A bell crank must push a spinning pitch control along the shaft of a tail rotor. This is the part between them that doesn't turn.

- Datum: the shaft's axis and the middle of a 10 x 19 x 5 mm ball bearing, whose inner ring turns with the control at 5,500 rpm. This part holds the outer ring.
- Bell crank: a flat arm, 28 to 32 mm from the axis, with a slot 3.1 mm wide for a pin. The slot's middle lies 0.5 mm inboard of the datum.
- Travel: 4 mm each way along the shaft, pushed and pulled.
- Load: 180 N at the slot if the servo stalls.
- Room along the shaft: 4 mm outboard of the datum, 5 mm inboard.
- The bearing must not creep out under vibration.
- 120 a year, outdoors.

The room along the shaft sets the shape: a flat ring with one lug, 6 mm thick, of which the bearing fills 5. I mill it from 7075 and bore the seat in the same set-up.

The ring is 24 mm across, with 2.5 mm of wall round the bearing. On the inboard side a lip with a 17 mm bore takes the push one way. The other way only the seat can hold, so it is 0.02 mm over the bearing and filled with retaining compound.

The lug is 7 mm wide and ends 26 mm from the axis, 2 mm short of the crank. A 3 mm dowel pressed 10 mm deep into its end reaches on into the crank's slot, which also stops the ring from turning. At stall the lug's root sees 180 × 18 = 3,240 N mm on a 7 x 6 mm section: 77 MPa, well within 7075. Rounded corners ease the lug into the ring.

CAD program (CadQuery, mm):

```python
"""Tail slider. The ring that doesn't turn; its lug points along +x."""

import cadquery as cq

BEARINGS = {"6800": (10, 19, 5)}
LEAD_IN = 0.4
TIGHT = 0.02
RETAINED = 0.02  # play of a seat that is filled with retaining compound
BOOM_Z = 477
CRANK_Z = 445

SLIDER_LUG = BOOM_Z - CRANK_Z - 6

_, d, wide = BEARINGS["6800"]
bottom, shoulder, top = -wide / 2, wide / 2, wide / 2 + 1
seat_r = (d + RETAINED) / 2

# A disc with a lug, blended into it.
slider = (
    cq.Workplane("XY", origin=(0, 0, bottom))
    .circle(d / 2 + 2.5)
    .extrude(wide + 1)
    .moveTo(SLIDER_LUG / 2, 0)
    .rect(SLIDER_LUG, 7)
    .extrude(wide + 1)
    .edges("|Z and (not >X)")
    .fillet(3.5)
)

# A bore with a lead-in.
seat = (
    cq.Workplane("XZ")
    .polyline([
        (0, bottom),
        (seat_r + LEAD_IN, bottom),
        (seat_r, bottom + LEAD_IN),
        (seat_r, shoulder),
        (d / 2 - 1, shoulder),
        (d / 2 - 1, top),
        (0, top),
    ])
    .close()
    .revolve(360, (0, 0, 0), (0, 1, 0))
)

lug_hole = (
    cq.Workplane("YZ", origin=(SLIDER_LUG, 0, 0.5))
    .circle((3 - TIGHT) / 2)
    .extrude(-10)
)

result = slider.cut(seat).cut(lug_hole)
```
